The front bearing of a servo motor is pushed in from behind, and something must keep it there. Take the bearing's rear face as zero, rearward positive.

- Outer ring 85 mm across, its solid face from 75 mm outward; it stands 0.1 mm proud of the hub round it.
- A shaft collar 55 mm across turns inside.
- Three M4 screws come from the front, on a 103 mm circle at 90°, 210° and 330°, and end at 4 mm. There is no room behind for nuts.
- Two 3 mm dowels stand up to 3.4 mm, on a 99 mm circle at 30° and 150°.
- A turning ring, 106 mm across, begins at 5 mm.
- Coil insulation forms a twelve-sided opening, 108.4 mm across flats, with corners at the screws.
- Thrust: 588 N rearward. About 90 °C. 6,000 a year.

Only 5 mm is free before the turning ring, so this is a flat plate, blanked from 4 mm S355. The 1 mm left is running clearance. The screws find their threads in the plate itself: 4 mm is nearly six pitches of M4, ample for 196 N of thrust on each.

The opening is 68 mm. It covers the outer ring's solid face and clears the collar by 6.5 mm all round. The outline is 106 mm across, with a 4 mm radius lobe round each screw, which fits into the corners of the coil insulation.

Two 3.2 mm holes drop over the dowels, so the threads line up with screws entered blind from the front. The plate must grip the bearing's ring before it can seat on the hub. For a bearing of full width, the 0.1 mm by which it stands proud would do. But a standard bearing of this size may be 0.12 mm narrower: its ring would lie 0.02 mm below that hub, and the flat plate would leave it loose. So the designer of the front shield, which carries the hub, is asked to turn the hub's face 0.1 mm lower, to -0.2 mm, and to hold it within 0.05 mm. Even the narrowest ring then stands 0.08 mm proud, or 0.03 mm at the worst of that tolerance. The face is turned anyway, and the plate stays flat. The plate is zinc plated.

The part in build123d (millimetres):

```python
"""Bearing retainer. Lies on two dowels, and clamps the front bearing's outer ring."""

import math
from build123d import *

FRONT_HUB_R = 53
RETAINER_T = 4
RETAINER_CIRCLE = 103
RETAINER_OPENING, RETAINER_LOBE_R = 68, 4
DOWEL = (3, 8)
DOWEL_CIRCLE = 99


def polar(radius, degrees):
    return radius * math.cos(math.radians(degrees)), radius * math.sin(math.radians(degrees))


def corners(sketch):
    """The vertices at which a sketch's outline has a kink."""
    found = []
    for wire in sketch.wires():
        edges = wire.order_edges()
        found += [after @ 0 for before, after in zip(edges[-1:] + edges, edges) if (before % 1).get_angle(after % 0) > 5]
    return [v for v in sketch.vertices() if any((Vector(v) - point).length < 0.001 for point in found)]


RETAINER_SCREWS = [polar(RETAINER_CIRCLE / 2, a) for a in (90, 210, 330)]
DOWELS = [polar(DOWEL_CIRCLE / 2, a) for a in (30, 150)]

with BuildPart() as retainer:
    with BuildSketch() as plate:
        Circle(FRONT_HUB_R)
        with Locations(*RETAINER_SCREWS):
            Circle(RETAINER_LOBE_R)
        fillet(corners(plate), RETAINER_T / 2)
        Circle(RETAINER_OPENING / 2, mode=Mode.SUBTRACT)
        with Locations(*RETAINER_SCREWS):
            Circle(4 / 2, mode=Mode.SUBTRACT)
        with Locations(*DOWELS):
            Circle((DOWEL[0] + 0.2) / 2, mode=Mode.SUBTRACT)
    extrude(amount=RETAINER_T)

result = retainer.part
```
